Between the last joint of a robot arm and its tool flange sits one connecting piece, 100 a year. Its datum is the top of the joint hub's boss, 36 mm across with a 16 mm bore, which stands 2.5 mm above the hub. Eight M3 screws pass into the joint there, on a 23 mm circle from 22.5°, and a 3 mm dowel stands out 4 mm at 180°. The flange seats 9.5 mm above the datum on a 68 mm foot. It has a 51.96 mm spigot, 2 mm long and hollow to 50 mm, six M3 screws on a 61 mm circle from 0°, and a 3 mm dowel at 30°. A thin cable comes up the bore and is tied down by one M2.5 screw, 19 mm from the axis at 0°. The joint turns the tool with up to 28 N m, and the tool weighs 3 kg.

All its working faces are round and share one axis, so it is turned from 6061-T6 bar, drilled and tapped.

A 36.04 mm recess centres it on the boss. The recess is 2.2 mm deep against a boss of 2.5 mm, so the piece seats on the boss alone and stands 0.3 mm clear of the hub.

The floor is 4 mm thick, which the hub's dowel just fills. Above it a 52 mm pocket, 5.5 mm deep, takes the flange's spigot.

The 8 mm rim holds six M3 threads, 7.5 mm deep, and the pressed-in dowel. At that radius 28 N m is only 28 / 0.0305 = 920 N, which the screws' friction carries. The cable tie's thread is blind. It reaches in to 19 - 1.25 = 17.75 mm from the axis, and the recess's wall stands at 18.02 mm, so a thread right through the floor would nick that centring wall by 0.27 mm. It is cut 3 mm deep with a bottoming tap, whose lead of two pitches takes the hole to 3 + 2 x 0.45 = 3.9 mm, within the 4 mm floor. Only the drill's point goes deeper, and it lies outside the recess's wall. The screw may enter the floor by 3 mm at most.

The model, in FreeCAD:

```python
"""Tool adapter. z runs along the axis toward the tool; the datum, the top of the hub's boss, lies at z = 43.5 (ADAPTER_Z)."""

import math
import FreeCAD as App
import Part
from FreeCAD import Vector

ADAPTER_D, ADAPTER_BORE, ADAPTER_TOP, ADAPTER_FLOOR = 68, 52, 53, 4
ADAPTER_PCD = 61
ADAPTER_SCREWS = 6
TOOL_TIE_PCD = 38
HUB_SCREWS = 8
HUB_TURN = 22.5
DOWEL_TURN = 180
HUB_PILOT = 2.5
BOARD_SCREW = 2.5
SLIP, FINE, EDGE = 0.04, 0.02, 0.5  # play of a pilot, play or grip of a ground or reamed fit, lead-in chamfer
THREADS = {2.5: (0.45, 2.9), 3: (0.5, 3.4)}  # pitch, clearance hole
DOWN = Vector(0, 0, -1)


class SMALL:
    """The small joint's sizes, with the places along the axis that follow from them."""
    hub_t, hub_bore, hub_pcd, hub_screw = 4.5, 16, 23, 3  # output hub
    dowel_d, dowel_len, dowel_out = 3, 8, 2.5  # ISO 8734
    sleeve_len = 8
    cup_len = 20
    spline_z = -4
    roller_bore, roller_w = 30, 10  # output bearing
    boss_z = spline_z + cup_len
    roller_z = boss_z + 2.5
    roller_top = roller_z + roller_w
    hub_z = roller_top + sleeve_len
    hub_top = hub_z + hub_t
    hub_boss_d = roller_bore + 6


def polar(radius, degrees, z=0):
    return Vector(radius * math.cos(math.radians(degrees)), radius * math.sin(math.radians(degrees)), z)


def corners(outline):
    """An outline of (diameter, z) or (diameter, z, chamfer) as plain points in the XZ plane."""
    plain, points = [Vector(p[0] / 2, 0, p[1]) for p in outline], []
    for k, (here, given) in enumerate(zip(plain, outline)):
        if len(given) == 2:
            points.append(here)
            continue
        for other in (plain[k - 1], plain[(k + 1) % len(plain)]):
            points.append(here + (other - here) * (given[2] / (other - here).Length))
    return points


def half_section(outline):
    """The face that a turned piece is revolved from."""
    points = corners(outline)
    return Part.Face(Part.makePolygon(points + [points[0]]))


def pattern(kind, size, pcd, count, z, depth, turn=0):
    """A circle of holes down from the face at z: "tap", "bottom" (tapped with a short lead) or "clear" for a thread; "press" or "slip" for a dowel."""
    finished, drilled, deeper = hole_sizes(kind, size)
    holes = []
    for k in range(count):
        place = polar(pcd / 2, turn + 360 * k / count, z)
        holes.append(Part.makeCylinder(finished / 2, depth, place, DOWN))
        if deeper:
            holes.append(Part.makeCylinder(drilled / 2, depth + deeper, place, DOWN))
    return holes


def dowel_holes(pcd, z, through=0, turn=DOWEL_TURN):
    """A blind hole that a dowel is pressed into, or a hole through that thickness which slips over it."""
    depth = through or SMALL.dowel_len - SMALL.dowel_out + 1
    return pattern("slip" if through else "press", SMALL.dowel_d, pcd, 1, z, depth, turn)


def hole_sizes(kind, size):
    """The finished diameter, the drill's diameter, and how much deeper the drill goes."""
    pitch, clearance = THREADS[size]
    return {"tap": (size, size - pitch, 3 * pitch), "bottom": (size, size - pitch, 2 * pitch), "clear": (clearance, clearance, 0),
            "press": (size - FINE, size - 0.2, 1), "slip": (size + FINE, size - 0.2, 0)}[kind]


ADAPTER_Z = SMALL.hub_top + HUB_PILOT


def tool_adapter_outline():
    low, recess, floor = SMALL.hub_top + 0.3, SMALL.hub_boss_d + SLIP, ADAPTER_Z + ADAPTER_FLOOR
    return [(recess, low, 0.3), (ADAPTER_D, low, EDGE), (ADAPTER_D, ADAPTER_TOP, 0.3), (ADAPTER_BORE, ADAPTER_TOP, EDGE), (ADAPTER_BORE, floor),
            (SMALL.hub_bore, floor, EDGE), (SMALL.hub_bore, ADAPTER_Z, 0.3), (recess, ADAPTER_Z)]


def tool_adapter_holes():
    floor = ADAPTER_Z + ADAPTER_FLOOR
    hub = pattern("clear", SMALL.hub_screw, SMALL.hub_pcd, HUB_SCREWS, floor, ADAPTER_FLOOR, HUB_TURN)
    hub_dowel = dowel_holes(SMALL.hub_pcd, floor, ADAPTER_FLOOR)
    flange = pattern("tap", 3, ADAPTER_PCD, ADAPTER_SCREWS, ADAPTER_TOP, 7.5)
    flange_dowel = dowel_holes(ADAPTER_PCD, ADAPTER_TOP, turn=180 / ADAPTER_SCREWS)
    saddle = pattern("bottom", BOARD_SCREW, TOOL_TIE_PCD, 1, floor, ADAPTER_FLOOR - 1)  # blind, or it would nick the recess's wall
    return hub + hub_dowel + flange + flange_dowel + saddle


adapter = half_section(tool_adapter_outline()).revolve(Vector(0, 0, 0), Vector(0, 0, 1), 360)
for hole in tool_adapter_holes():
    adapter = adapter.cut(hole)

result = adapter
Part.show(result)
```
